Two of these upright plates, 18 mm apart, hold a quadcopter's tilting camera; that makes 6,000 a year. Take x aft and y up from the middle of the underside of the deck arm that passes through each plate, an arm 6 mm wide and 1.5 mm thick, cut from the same sheet as the plate, with a shoulder against the plate's inner face. M2 screws hold cross bars at (−7, 6) and (9.8, 9.1) mm, and a third bar must swing at 11.5 mm radius about the first, from 11 to 33 degrees aft of upright, and clamp anywhere between. The camera is tied to the two front bars by bands through the plate. A 6 N bump at the middle of the third bar puts 50 N mm on each plate's joint with the arm, which may use no adhesive. A controller leaves 2 mm free below the arm.

The joint with the arm is the hard part. I rout the plate from the arm's own 1.5 mm sheet of woven carbon and epoxy and make the slot a spring. Under it runs a strip 1.2 mm high, with a 2 mm land that stands 0.06 mm into the arm's space and presses it against the roof. As a beam 8 mm long, built in at both ends, with assumed moduli of 55 GPa along the weave and 4 GPa in shear, the strip gives 0.00056 mm per newton, so it presses with about 0.06 / 0.00056 = 107 N. With the roof bearing out to 1.95 mm, it holds 107 × 1.95 = 209 N mm against 50. A slot cut 0.02 mm looser still holds about 139, and the shoulder helps. But the plate round the strip gives too, so this needs a test. Corner reliefs keep the arm's edges unloaded.

The foot reaches 1.7 mm below the arm, inside the 2 mm allowed. An arc slot 2.2 mm wide guides the third bar's screw, and its ends stop the screw at 11 and 33 degrees. Two slanted windows pass the bands, and a third opens the front point. Both faces are alike, so one plate serves either side.

CAD program (FreeCAD, mm):

```python
"""Cage plate."""

import math
import FreeCAD as App
import Part
from FreeCAD import Vector

SHEET = 1.5
WINDOW_R = 1.2  # corners of all windows
THREAD = 2
SCREW_HOLE = 2.2
DECK_ARM_W = 6
CAGE_OUTLINE = [
    (-8, -1.7, 1.5), (8, -1.7, 1.5),  # foot
    (8.3, 3.9, 2), (13, 8.1, 1), (12.1, 12.6, 1.2), (10.4, 13.4, 1.2),  # rear lug
    (8.5, 16.4, 2), (-0.4, 19.7, 5), (-6.6, 19.5, 2.5),  # roof
    (-13.6, 11.4, 1.2), (-8.7, 5, 6),  # point
]
NOSE_WINDOW = [(-11.3, 11.4), (-8.6, 7.9), (-6.5, 9.3), (-6.5, 16.9)]
GILLS, GILL_W, GILL_H, GILL_LEAN = [(-1.1, 9.2), (4.4, 8.4)], 3.1, 6.4, 16  # the two slanted windows
PIVOT_HOLE, REAR_HOLE = (-7, 6), (9.8, 9.1)
TILT_R, TILT_SLOT_W = 11.5, SCREW_HOLE  # arc slot about the pivot standoff; the two bars pass an M7 lens, 7 across at most
TILT_START, TILT_RANGE = 11, 22  # degrees back from upright
SLOT_GRIP = 0.06  # from land to roof the slot is this much under the gauged sheet
SLOT_END_PLAY = 0.1  # in all, between the arm's flanks and the end faces that locate it
SLOT_RELIEF_R = 0.55  # at all four corners, so that the arm's edges carry nothing and may be broken
STRIP_SPAN, STRIP_ROOM = 8, 0.5  # the lower reliefs run out past the arm, and so far below it
LAND_LENGTH, LAND_RAMP = 2, 25  # the flat in the middle of the slot's floor, and the degrees of its flanks

UP = Vector(0, 0, SHEET)


def arc(start, middle, end):
    """An arc edge through three points."""
    return Part.Arc(start, middle, end).toShape()


def rounded_polygon(corners):
    """A polygon through corners (x, y, radius)."""
    arcs = []
    for before, (x, y, radius), after in zip(corners[-1:] + corners[:-1], corners, corners[1:] + corners[:1]):
        corner = Vector(x, y, 0)
        back = (Vector(before[0], before[1], 0) - corner).normalize()
        ahead = (Vector(after[0], after[1], 0) - corner).normalize()
        half = back.getAngle(ahead) / 2
        reach = radius / math.tan(half)
        middle = corner + (back + ahead).normalize() * (radius / math.sin(half) - radius)
        arcs.append((corner + back * reach, middle, corner + ahead * reach))
    edges = []
    for this, following in zip(arcs, arcs[1:] + arcs[:1]):
        edges.append(arc(*this))
        edges.append(Part.LineSegment(this[2], following[0]).toShape())
    return Part.Face(Part.Wire(edges))


def deck_slot(land=SLOT_GRIP):
    """The slot round the deck's arm, with relieved corners; its land rises so far above the arm's underside."""
    length, run = DECK_ARM_W + SLOT_END_PLAY, 1 / math.tan(math.radians(LAND_RAMP))
    foot = LAND_LENGTH / 2 + (STRIP_ROOM + SLOT_GRIP) * run
    top = foot - (STRIP_ROOM + land) * run
    side = length / 2
    strip_end = STRIP_SPAN / 2 - SLOT_RELIEF_R
    strip_middle = SLOT_RELIEF_R - STRIP_ROOM
    strip_top = 2 * SLOT_RELIEF_R - STRIP_ROOM

    floor = Part.makePolygon([
        Vector(-strip_end, -STRIP_ROOM, 0), Vector(-foot, -STRIP_ROOM, 0), Vector(-top, land, 0),
        Vector(top, land, 0), Vector(foot, -STRIP_ROOM, 0), Vector(strip_end, -STRIP_ROOM, 0),
    ])
    right = Part.makePolygon([Vector(strip_end, strip_top, 0), Vector(side, strip_top, 0), Vector(side, SHEET, 0)])
    left = Part.makePolygon([Vector(-side, SHEET, 0), Vector(-side, strip_top, 0), Vector(-strip_end, strip_top, 0)])
    roof_end = side - 2 * SLOT_RELIEF_R
    relief_x, relief_top = side - SLOT_RELIEF_R, SHEET + SLOT_RELIEF_R
    edges = floor.Edges
    edges.append(arc(Vector(strip_end, -STRIP_ROOM, 0), Vector(STRIP_SPAN / 2, strip_middle, 0),
                     Vector(strip_end, strip_top, 0)))
    edges += right.Edges
    edges.append(arc(Vector(side, SHEET, 0), Vector(relief_x, relief_top, 0), Vector(roof_end, SHEET, 0)))
    edges.append(Part.LineSegment(Vector(roof_end, SHEET, 0), Vector(-roof_end, SHEET, 0)).toShape())
    edges.append(arc(Vector(-roof_end, SHEET, 0), Vector(-relief_x, relief_top, 0), Vector(-side, SHEET, 0)))
    edges += left.Edges
    edges.append(arc(Vector(-strip_end, strip_top, 0), Vector(-STRIP_SPAN / 2, strip_middle, 0),
                     Vector(-strip_end, -STRIP_ROOM, 0)))
    solid = Part.Face(Part.Wire(edges)).extrude(UP)

    feet = [Vector(x, -STRIP_ROOM, SHEET / 2) for x in (-foot, foot)]
    return solid.makeFillet(WINDOW_R, [
        e for e in solid.Edges if any(e.CenterOfMass.distanceToPoint(p) < 1e-4 for p in feet)
    ])


def tilt_slot(start, end):
    """The arc slot about the pivot, its end centres at these angles in degrees."""
    pivot, r = Vector(*PIVOT_HOLE, 0), TILT_SLOT_W / 2

    def polar(radius, angle):
        a = math.radians(angle)
        return Vector(radius * math.cos(a), radius * math.sin(a), 0)

    inner, outer, middle = TILT_R - r, TILT_R + r, (start + end) / 2
    return Part.Face(Part.Wire([
        arc(pivot + polar(outer, start), pivot + polar(outer, middle), pivot + polar(outer, end)),
        arc(pivot + polar(outer, end), pivot + polar(TILT_R, end) + polar(r, end + 90), pivot + polar(inner, end)),
        arc(pivot + polar(inner, end), pivot + polar(inner, middle), pivot + polar(inner, start)),
        arc(pivot + polar(inner, start), pivot + polar(TILT_R, start) + polar(r, start - 90),
            pivot + polar(outer, start)),
    ]))


outline, slot = rounded_polygon(CAGE_OUTLINE), deck_slot()
nose_window = rounded_polygon([(x, y, WINDOW_R) for x, y in NOSE_WINDOW])
# The slot's ends stop the clamp screw at both ends of the tilt range
slack = math.degrees((TILT_SLOT_W - THREAD) / 2 / TILT_R)
tilt = tilt_slot(90 - TILT_START - TILT_RANGE + slack, 90 - TILT_START - slack)
plate = outline.extrude(UP)

# Windows
cutters = [nose_window.extrude(UP)]
for x, y in GILLS:
    gill = rounded_polygon([
        (-GILL_W / 2, -GILL_H / 2, WINDOW_R), (GILL_W / 2, -GILL_H / 2, WINDOW_R),
        (GILL_W / 2, GILL_H / 2, WINDOW_R), (-GILL_W / 2, GILL_H / 2, WINDOW_R),
    ]).extrude(UP)
    gill.Placement = App.Placement(Vector(x, y, 0), App.Rotation(Vector(0, 0, 1), GILL_LEAN))
    cutters.append(gill)

# Arc slot for the tilt bar, and the slot that is a press fit on the flats of the deck's arm
cutters += [tilt.extrude(UP), slot]
for x, y in (PIVOT_HOLE, REAR_HOLE):
    cutters.append(Part.makeCylinder(SCREW_HOLE / 2, SHEET, Vector(x, y, 0)))

result = plate.cut(cutters)
Part.show(result)
```
